Each arm of a folding quadcopter turns by hand and stays where it is put. The part wanted here lies between the two printed ABS faces of a fold and supplies most of the holding friction.

- Clamp force along the fold axis: 335 N when set.
- Slip torque from this part: 0.3 to 0.45 N m, smooth, without sticking.
- It is centred by a spigot 6.7 mm in diameter and 2.25 mm high on the lower face. The spigot enters a socket 1.5 mm deep in the upper face; it must not touch bottom, and must engage by at least 1 mm.
- A stop lug on some folds begins 7.3 mm from the axis.
- Outdoor use, 0 to 55 °C, some dust.
- Four per craft, 400 a year.

Torque, spigot and lug between them leave room for a plain flat ring, and a flat ring needs no mould.

- Acetal slides on ABS without sticking. I take a friction value of 0.2, which a test must confirm.
- The ring is 14 mm outside, 0.3 mm short of the lug, and 7 mm inside, so it drops over the 6.7 mm spigot.
- Its mean friction radius is 5.4 mm, so it slips at 335 N × 0.2 × 5.4 mm = 0.36 N m.
- The pressure is 335 N on 115 mm², or 2.9 MPa, which is low for both plastics.
- At 1 mm thick, it leaves 1.25 mm of spigot in the socket and 0.25 mm free at the bottom.

The rings are cut by laser from 1 mm sheet, then tumbled to take off the cut edge's burr.

The part in build123d (millimetres):

```python
"""Friction washer."""

from build123d import *

FRICTION_T = 1
SOCKET_D = 7  # also the friction washer's bore
BOSS_R = 7
UP = (Align.CENTER, Align.CENTER, Align.MIN)

with BuildPart() as washer:
    Cylinder(BOSS_R, FRICTION_T, align=UP)
    Hole(SOCKET_D / 2)

result = washer.part
```
